We need the wall that closes the hollow in a robot vacuum's dock, where the robot's nose parks. Mains electronics lie behind it, so it must meet UL 94 V-0 and hide them.

Datum: floor under the dock's front-to-back centre plane; y runs toward the house wall, z up.

- Visible face, on the centre plane, through (y, z): (199.5, 52), (198.5, 108), (181, 142), (133, 171), (80, 190). It is swept about an upright axis at x 0, y -380, to match the tower's cut edge.
- It stands on a flat deck at z 52, with fixing points at x ±30, y 207.
- The tower's inner wall is an oval: half circles of radius 86.4 at z 0 about x ±56, y 181, leaning in 0.55 degrees.
- An infrared beacon looks out through it at x -5 to 5, z 65 to 74; its eyes end at y 203.

No working load, only stray knocks. 200,000 a year.

The beacon decides the material. A hole for it would show the electronics and break the fire barrier, so the whole wall is polycarbonate that looks black and passes infrared, in a V0 grade.

It is injection moulded, because the face curves both ways. The wall is 2 mm thick and follows the given face, so its back lies near y 201 at the beacon and clears the eyes by almost 2 mm.

The outline is cut to the tower's oval with about 0.2 mm of gap, so the tower can be lowered over it. It reaches from the deck at z 52 to where the curved roof meets the tower's front.

Two feet, 10 mm wide and 2 mm thick, run back from its lower edge. Each has a 2.4 mm hole for a 2.2 mm screw at x ±30. The tower around it keeps the top from moving forward or sideways, but not back or up, which is where a knock on the visible face pushes it. The two thin feet are too weak to resist that alone: 2 N upward at the roof's front edge, 110 mm ahead of the screws, would lift that edge by about 3 mm and open a gap in the fire barrier. So the tower's designer is asked for two ribs inside its front wall, at x ±40 and 10 mm deep, which end 0.3 mm above the roof. They run down from the tower's ceiling, 1.5 mm thick there and 0.8 mm at the tip, so that they slide off the mould's core. A push back tips the roof up too, so they stop both, and after 0.3 mm the roof's 2 mm edge still lies behind the tower's wall.

CAD program (build123d, mm):

```python
"""Liner. Black to the eye, in a grade that passes infrared: the beacon sends and listens through it."""

import math
from build123d import *

DRAFT, TOWER_DRAFT, WALL = 0.6, 0.55, 2.0
BIG, SMALL = 2.9, 2.2  # thread-forming screws
CLEAR = {BIG: 3.2, SMALL: 2.4}
PLATEAU = 52
TOWER_Y = 181
TOWER_A = 56
FOOT_R = 88.9
SEAM_Z = 262
TOWER_T = 2.5
RECESS_AXIS, RECESS_Y = -380, 199.5  # the recess is swept about an upright axis far out in the room
LINER_SCREW = (30, 207)


def sin(a):
    return math.sin(math.radians(a))


def cos(a):
    return math.cos(math.radians(a))


def polar(r, a, x=0, y=0):
    return x + r * cos(a), y + r * sin(a)


def both(*points):
    """Each point, and its twin on the left."""
    return [(s * x, *rest) for x, *rest in points for s in (1, -1)]


SIDE_ON = Plane.YZ


def upward(face):
    return face if face.normal_at().Z > 0 else -face


def rect(x0, x1, y0, y1, r=0):
    return poly([(x0, y0), (x1, y0), (x1, y1), (x0, y1)], r)


def tile(x, y, w, d, r=0, angle=0):
    """A rectangle about its middle; a slot where r is half its width."""
    if 2 * r >= min(w, d):
        a, b = (w - 2 * r) / 2, (d - 2 * r) / 2
        face = hull((-a, -b, r), (a, b, r))
    else:
        face = rect(-w / 2, w / 2, -d / 2, d / 2, r)
    return face.moved(Pos(x, y) * Rot(0, 0, angle))


def disc(x, y, d):
    return Face(Wire.make_circle(d / 2, Plane((x, y, 0))))


def poly(points, r=0):
    """A polygon; r rounds all corners, or is a list with a radius for each."""
    face = upward(Face(Wire.make_polygon([(x, y, 0) for x, y in points])))
    for (x, y), radius in zip(points, r if isinstance(r, (list, tuple)) else [r] * len(points)):
        if radius:
            face = face.fillet_2d(radius, [face.vertices().sort_by_distance((x, y, 0))[0]])
    return upward(face)


def contour(start, *steps):
    """A closed outline: a step is a point, or a pair of points for an arc through the first to the second."""
    edges, at = [], start
    for step in (*steps, start):
        if isinstance(step[0], tuple):
            edges.append(Edge.make_three_point_arc(at, *step))
            at = step[1]
        elif math.dist(at, step) > 1e-6:
            edges.append(Edge.make_line(at, step))
            at = step
    return upward(Face(Wire(edges)))


def hull(*circles):
    """The outline drawn taut round circles (x, y, r), given counter-clockwise."""
    ways = [math.degrees(math.atan2(b[1] - a[1], b[0] - a[0]) - math.acos((a[2] - b[2]) / math.dist(a[:2], b[:2])))
            for a, b in zip(circles, (*circles[1:], circles[0]))]
    steps = []
    for (x, y, r), into, out in zip(circles, (ways[-1], *ways), ways):
        steps += [polar(r, into, x, y), (polar(r, into + (out - into) % 360 / 2, x, y), polar(r, out, x, y))]
    return contour(*steps)


def prism(sketch, z0, z1, draft=None, on=Plane.XY):
    """The sketch lies at z0 and narrows toward z1 by the draft; walls to 3 mm go without."""
    deep = abs(z1 - z0)
    draft = (DRAFT if deep > 3.001 else 0) if draft is None else draft
    solid = Solid.extrude_taper(sketch, (0, 0, deep), draft) if draft else Solid.extrude(sketch, (0, 0, deep))
    return (solid if z1 > z0 else solid.mirror(Plane.XY)).moved(Location(on) * Pos(0, 0, z0))


def each(sketches):
    return sketches if isinstance(sketches, list) else [sketches]


def twins(solids, pair):
    return solids + [s.mirror(Plane.YZ) for s in solids] if pair else solids


def pad(sketches, z0, z1, draft=None, on=Plane.XY, pair=False):
    """Extrudes from its root at z0; pair repeats it on the left."""
    add(twins([prism(s, z0, z1, draft, on) for s in each(sketches)], pair))


def pocket(sketches, z0, z1, draft=None, on=Plane.XY, pair=False):
    """Cuts from its mouth at z0."""
    remove(twins([prism(s, z0, z1, draft, on) for s in each(sketches)], pair))


def remove(solids):
    add(solids, mode=Mode.SUBTRACT)


def holes(points, d, z0, z1, draft=0):
    pocket([disc(x, y, d) for x, y in points], z0, z1, draft)


def oval(r):
    return tile(0, TOWER_Y, 2 * (TOWER_A + r), 2 * r, r)


def lower_body(inset=0, top=SEAM_Z):
    return prism(oval(FOOT_R - inset), 0, top, TOWER_DRAFT)


def swept(profile):
    """A profile in (y, z) on the centre plane, swept round the recess."""
    face = profile.moved(Location(SIDE_ON)).rotate(Axis((0, RECESS_AXIS, 0), (0, 0, 1)), -25)
    return Solid.revolve(face, 50, Axis((0, RECESS_AXIS, 0), (0, 0, 1)))


def recess(t=0):
    """The hollow for the robot's nose, or a face t behind it."""
    y = RECESS_Y + t
    return swept(contour((40, -5), (y + 1, -5), (y - 1, 108 + t / 10), ((y - 5.6 - t / 8, 126.5 + t / 2), (181 + t * 0.57, 141.6 + t * 0.82)),
                         ((133 + t * 0.45, 170.6 + t * 0.9), (80, 190 + t * 1.05)), (40, 190 + t * 1.05)))


with BuildPart() as p:
    add(recess(WALL) & lower_body(TOWER_T + 0.2) & prism(rect(-200, 200, 0, 300), PLATEAU, SEAM_Z, 0))
    pad(rect(LINER_SCREW[0] - 5, LINER_SCREW[0] + 5, RECESS_Y - 1, LINER_SCREW[1] + 3.4, 1), PLATEAU, PLATEAU + WALL, pair=True)  # feet
    remove(recess())
    holes(both(LINER_SCREW), CLEAR[SMALL], PLATEAU + WALL, PLATEAU)

result = p.part
```
